- Where a cord's casing ends at a robot's servo, a spring keeps the cord taut by pushing the casing away. This piece joins casing and spring. 1,500 a year.
- Datum: the spring's outer end, on the cord's axis.
- Spring: 9 outside, 7 inside, 19 long as set. Its other end sits round a spigot 2 high on a fixed face.
- It may shorten by 7 mm, and this piece must then stop it.
- Casing: steel coil, 2 mm outside, standing loose in its seat. The 0.8 mm cord runs on through to the fixed face.
- Force: 21 N as set, 38 N at the stop. On a third of the pieces the servo pulls on against the stop, with up to 100 N in all (0.45 N m on a drum of 4.5 mm radius).
- The taut cord holds everything together; nothing else guides it.

The piece does three jobs in line: seat the casing, centre the spring and limit its stroke. It is a small round part with a stepped bore, turned in half-hard free-cutting brass. PA12 powder printing would make them by the batch, but the casing's seat proves too soft in it, as shown below. The seat's floor is cut flat, so that the casing stands square on it. In brass the piece weighs 3 g.

A head 9 mm across and 1.5 thick covers the spring's end. Below it a 6.7 mm shoulder, 2 mm long, centres the last coil. The rest is thinner, 6.2 mm, so that the spring doesn't rub on it.

The nose sets the stop: 19 mm less the 2 mm spigot and the 7 mm stroke leaves 10 mm, so it is 10 mm long.

The casing stands 5 mm deep in a 2.3 mm seat, on a floor 1.5 mm thick with a 1.2 mm hole that passes the cord but not the casing. At 100 N that floor sees 100 / (π x 2 x 1.5) = 10.6 MPa in shear round the casing's edge, which even PA12 would hold. Beyond it the bore opens to 2.6 mm and leaves the cord free.

The floor's face settles the material. With a sharp-edged hole the casing bears on no more than the ring between 2 and 1.2 mm, which is 2.0 mm², so 100 N presses on it with 50 MPa. Printed PA12 yields at about that, and the casing would sink in. Brass needs the small hole's edges chamfered by 0.1 mm, so that they don't chafe the cord. That leaves the ring between 2 and 1.4 mm, or 1.6 mm², and 62 MPa on it; this brass yields above 200 MPa.

The model, in OpenSCAD:

```openscad
// Liner plunger.

$fn = 96;

LINER_D = 2;
LINER_PLAY = 0.3;
LINER_SEAT = 5;
STOP_FLOOR_T = 1.5;
KNOT_D = 2.6;
STOP_HOLE = 1.2;
HOLE_EDGE = 0.1;  // chamfers of the small hole, so that the brass doesn't chafe the cord
SPRING_SPIGOT = 2;
SPRING_WIRE = 1;
SPRING_D = 9;
SPRING_FITTED = 19;
SPRING_TRAVEL = 7;
SPRING_BORE = SPRING_D - 2 * SPRING_WIRE;
PLUNGER_HEAD = 1.5;
SPIGOT_D = SPRING_BORE - 0.3;  // it only centres the end coil: the taut cord runs through spring and plunger, and clamps them between the fixed face and the casing


// A ring from its [diameter, z] corners.
module turned(profile) {
    rotate_extrude()
        polygon([for (p = profile) [p[0] / 2, p[1]]]);
}


// A liner's end cap, which rides on the spring; its nose is the spring's stop.
// Turned in brass: the liner's end would sink into PA12.
module liner_plunger() {
    nose = SPRING_FITTED - SPRING_TRAVEL - SPRING_SPIGOT;
    slim = SPRING_BORE - 0.8;
    outside = [
        [slim - 1, -nose],
        [slim, 0.5 - nose],
        [slim, -SPRING_SPIGOT - 0.5],
        [SPIGOT_D, -SPRING_SPIGOT],
        [SPIGOT_D, 0],
        [SPRING_D, 0],
        [SPRING_D, PLUNGER_HEAD]
    ];

    seat = LINER_D + LINER_PLAY;
    floor_z = PLUNGER_HEAD - LINER_SEAT;
    hole = STOP_HOLE;
    inside = [
        [seat + 0.6, PLUNGER_HEAD],
        [seat, PLUNGER_HEAD - 0.3],
        [seat, floor_z],
        [hole + 2 * HOLE_EDGE, floor_z],
        [hole, floor_z - HOLE_EDGE],
        [hole, floor_z - STOP_FLOOR_T + HOLE_EDGE],
        [hole + 2 * HOLE_EDGE, floor_z - STOP_FLOOR_T],
        [KNOT_D, floor_z - STOP_FLOOR_T],
        [KNOT_D, -nose]
    ];

    turned(concat(outside, inside));
}


liner_plunger();
```
